This piece takes the torque from a robot joint's gear to the next link. All distances run from the gear's mounting face toward that link.
- Gear: its output ring is 85 mm across and is centred by this piece, with sixteen M4 screws on a 77 mm circle. An O-ring in its face, 67 mm inside with a 1 mm cord, seals against this piece. Parts inside 64 mm diameter turn fast, 0.3 mm behind the face.
- Link: a 90 mm socket with a shoulder at 12 mm, open inside 86 mm. It has fifteen radial M4 countersunk holes at 5.5 mm and one 5 mm dowel hole at 6 mm, evenly spaced midway between the gear's screws.
- Motor shaft: a 37 x 7 mm ball bearing, flush with the gear's face, floats on a wave spring 1 mm high; a 25 x 32 x 4 mm seal lies beyond. The shaft ends at 12.3 mm.
- A fixed 18 mm cable tube passes through the middle.
- Torque: 157 N m at peak, 232 in an emergency stop.
- Any flange must fit any link.

Fifteen radial threads must hold in a piece only 12 mm thick between gear and shoulder, so it is turned from solid 7075-T6. At 157 N m each thread carries 233 N, and in an emergency stop 344 N. M4 threads 8.5 mm deep take that easily.

The radial holes lie midway between the axial ones, which leaves at least 2.7 mm of metal between them. The dowel's hole is reamed slightly under size to grip it. Holes are placed from the rim and shoulder alone, so flanges interchange.

A 3 mm lip centres the gear's ring. Inside 65 mm diameter, the face is cut back 0.8 mm to stay clear of the fast parts; outside that it stays flat for the ring and its O-ring. Bearing seat, spring room and seal seat are stepped bores on one axis. A hub 39 mm across reaches 6 mm past the shoulder. It makes room for the shaft's end, and holds the bonded cable tube's whole seat, 5 mm long.

The part in CadQuery (millimetres):

```python
"""Large output flange. The gear's mounting face lies at z = 13, and the link lies toward -z."""

import math
import cadquery as cq

# Walls and coupling
spigot_h = 13
socket_r = 45
thread = 4
stations = 16  # the gear's output screws, and between them the coupling's dowel and radial screws
dowel = (5, 16)
coupling_z = 7.5
# Hat type strain wave gear, size 25
spline_r = 42.5
pitch_r = 32
output_circle = 38.5
# Shaft with ball bearing 6805, seal, and cable tube
journal_r = 12.5
bearing_r = 18.5
bearing_w = 7
nose_seal_r = 16
tube_r = 9

LEAD_IN = 0.5
SLIP = 0.02  # a side, off the inner piece of a located fit
DOWEL_GRIP = 0.01
FLANGE_Z = 1  # the shoulder in a socket
HUB_Z = -5
SPLINE_PILOT = 3
SPRING_H, NOSE_SEAL_Z = 1, 1
PITCH = 0.7
CLEARANCE = 4.5
front_bearing_z = spigot_h - bearing_w


def chamfered(profile):
    """The corners (r, z) of a closed profile; a third number is that corner's chamfer."""
    points = []
    for k, (r, z, *size) in enumerate(profile):
        for other in (profile[k - 1], profile[(k + 1) % len(profile)]) if size else ():
            share = size[0] / math.dist((r, z), other[:2])
            points.append((r + (other[0] - r) * share, z + (other[1] - z) * share))
        if not size:
            points.append((r, z))
    return points


def turned(profile):
    return cq.Workplane("XZ").polyline(chamfered(profile)).close().revolve(360, (0, 0, 0), (0, 1, 0))


# The front bearing floats in it, on the wave spring that preloads both of the shaft's bearings.
rim, hub, spring_z, top = socket_r - SLIP, bearing_r + 1, front_bearing_z - SPRING_H, spigot_h + SPLINE_PILOT
profile = [
    (tube_r, HUB_Z, LEAD_IN), (hub, HUB_Z, 1), (hub, FLANGE_Z), (rim, FLANGE_Z, LEAD_IN), (rim, top, 0.3), (spline_r, top, 0.3),
    (spline_r, spigot_h), (pitch_r + 0.5, spigot_h), (pitch_r + 0.2, spigot_h - 0.8), (bearing_r, spigot_h - 0.8, 0.3), (bearing_r, spring_z),
    (nose_seal_r, spring_z, 0.3), (nose_seal_r, NOSE_SEAL_Z), (journal_r + 1, NOSE_SEAL_Z), (journal_r + 1, NOSE_SEAL_Z - 1), (tube_r, NOSE_SEAL_Z - 1)]

output_holes = (
    cq.Workplane("XY", origin=(0, 0, FLANGE_Z))
    .polarArray(output_circle, 0, 360, stations)
    .circle(CLEARANCE / 2)
    .extrude(spigot_h - FLANGE_Z + 0.1)
)
piece = turned(profile).cut(output_holes)

# The screws' cones seat without play, and carry a coupling's torque: 233 N each at the peak of 157 N m.
thread_depth = 2 * thread + 0.5
pilot, depth = thread - PITCH, thread_depth + 3 * PITCH
coupling_hole = (
    turned([
        (0, 0.1), (thread / 2, 0.1), (thread / 2, -thread_depth), (pilot / 2, -thread_depth),
        (pilot / 2, -depth), (0, -depth - 0.3 * pilot)])
    .rotate((0, 0, 0), (0, 1, 0), 90)
    .translate((socket_r, 0, coupling_z))
)
for k in range(1, stations):
    piece = piece.cut(coupling_hole.rotate((0, 0, 0), (0, 0, 1), (180 + 360 * k) / stations))

# One radial dowel clocks a coupling. Each piece is drilled alone, from its pilot and shoulder, so that any joint fits any link.
dowel_depth = dowel[0] + 2.5 + 0.5
dowel_hole = (
    cq.Workplane("YZ", origin=(socket_r - dowel_depth, 0, (spigot_h + FLANGE_Z) / 2))
    .circle((dowel[0] - DOWEL_GRIP) / 2)
    .extrude(dowel_depth + 0.1)
    .rotate((0, 0, 0), (0, 0, 1), 180 / stations)
)

result = piece.cut(dowel_hole)
```
